This plate is the lower shelf of a test tube rack that stands in a glass vacuum tank. It carries the round bottoms of twelve tubes. Datum: the middle of its underside.

- Tubes: 13, 15 and 16 mm across, at x = ±14.75, ±44.25, ±73.75 mm and y = ±14 mm. Each centres itself.
- Drip outlets hang 112.3 mm above the datum. The mouths of 100 mm tubes stand below them, by 10 mm at most.
- Three 14 mm feet below and spacers above clamp the plate at (-90, 0), (90, -18.5) and (90, 18.5). The feet's M8 studs are 22 mm long; 10 to 18 mm must enter the spacers.
- The tank is 200.5 x 57.5 mm inside at this level, with corners of 7 mm radius. At the +x end a fitting 18 mm across reaches in to x = 95; the rack is lowered past it.
- The feet stand close together, so the rack tips easily.
- Spilt methanol, acetonitrile and hexane must run off.
- Yearly need: 500.

Spills and stability choose the material. PTFE bears all three solvents, and the plate weighs about 210 g where PP would give 85. That weight sits at the bottom of the rack, where it steadies it.

The plate is milled from 10 mm sheet, 196 x 54 mm, which leaves about 2 mm to the glass along each side. The studs keep 12 mm for the spacers.

Each tube stands in a 120 degree cone, 19 mm across at the top. A cone centres any round bottom, so one seat serves all three diameters. A 16 mm tube touches it on a circle of 8 mm and a 13 mm tube on one of 6.5, both well outside the 4 mm drain hole. A 100 mm tube then ends about 6.5 mm below its outlet.

On a plain cone a tube would touch all the way round and so shut the drain, and up to 0.2 ml would stay round it until it is lifted. Each seat therefore has a slot 2 mm wide, milled 6 mm deep from the plate's top, from the drain hole out across the cone's rim. Where it passes under the tube's circle it is still 2.4 mm deep or more, so spills run through it to the drain. The tube keeps nine tenths of its circle to rest on and still centres, and 4 mm of plate is left under the slot.

A notch 23 mm wide and 8 mm deep in the +x end passes the fitting with 2.5 mm on each side. It stops where the seats of the two spacers begin. With one notch, the rack goes in only one way round.

The part in FreeCAD (millimetres):

```python
"""Dimple plate."""

import math

import FreeCAD as App
import Part
from FreeCAD import Vector

COLUMNS, PITCH, ROW_GAP = 6, 29.5, 28
FRONT = [((i - (COLUMNS - 1) / 2) * PITCH, -ROW_GAP / 2) for i in range(COLUMNS)]
REAR = [(x, -y) for x, y in FRONT]
PLATE_L, PLATE_W, PLATE_T, PLATE_R = 196, 54, 10, 3
NOTCH_W, NOTCH_DEPTH, NOTCH_R, NOTCH_LEAD = 23, 8, 5, 2  # passes the fitting at the tank's +x end, and only this way round
DIMPLE_D, DIMPLE_ANGLE = 19, 120
DRAIN_D, POST_HOLE = 4, 8.2
SLOT_W, SLOT_DEPTH, SLOT_RUN = 2, 6, 9  # leads spills under a seated tube, which would otherwise shut the drain
POST_X = 90
POST_Y = 18.5
POSTS = [(-POST_X, 0), (POST_X, -POST_Y), (POST_X, POST_Y)]


def rounded_box(length, width, height, radius, corner):
    """A box with its upright edges rounded."""
    box = Part.makeBox(length, width, height, corner)
    middle = corner.z + height / 2
    upright = [e for e in box.Edges if abs(e.CenterOfMass.z - middle) < 1e-4]
    return box.makeFillet(radius, upright)


def make_plate(thickness=PLATE_T):
    """The outline and post holes that the rack's plates share."""
    plate = rounded_box(PLATE_L, PLATE_W, thickness, PLATE_R, Vector(-PLATE_L / 2, -PLATE_W / 2, 0))
    notch = rounded_box(NOTCH_W, NOTCH_W, thickness, NOTCH_R, Vector(PLATE_L / 2 - NOTCH_DEPTH, -NOTCH_W / 2, 0))
    plate = plate.cut(notch)
    mouth = [
        e
        for e in plate.Edges
        if abs(e.CenterOfMass.x - PLATE_L / 2) < 1e-4 and abs(abs(e.CenterOfMass.y) - NOTCH_W / 2) < 1e-4
    ]
    plate = plate.makeFillet(NOTCH_LEAD, mouth)
    return plate.cut([Part.makeCylinder(POST_HOLE / 2, thickness, Vector(x, y, 0)) for x, y in POSTS])


dimple_depth = DIMPLE_D / 2 / math.tan(math.radians(DIMPLE_ANGLE / 2))
dimples = []
for x, y in FRONT + REAR:
    drain = Part.makeCylinder(DRAIN_D / 2, PLATE_T, Vector(x, y, 0))
    cone = Part.makeCone(0, DIMPLE_D / 2, dimple_depth, Vector(x, y, PLATE_T - dimple_depth))
    slot = Part.makeBox(SLOT_W, SLOT_RUN, SLOT_DEPTH, Vector(x - SLOT_W / 2, y, PLATE_T - SLOT_DEPTH))
    slot_end = Part.makeCylinder(SLOT_W / 2, SLOT_DEPTH, Vector(x, y + SLOT_RUN, PLATE_T - SLOT_DEPTH))
    dimples.append(drain.fuse(cone).fuse(slot.fuse(slot_end)))

result = make_plate().cut(dimples)
Part.show(result)
```
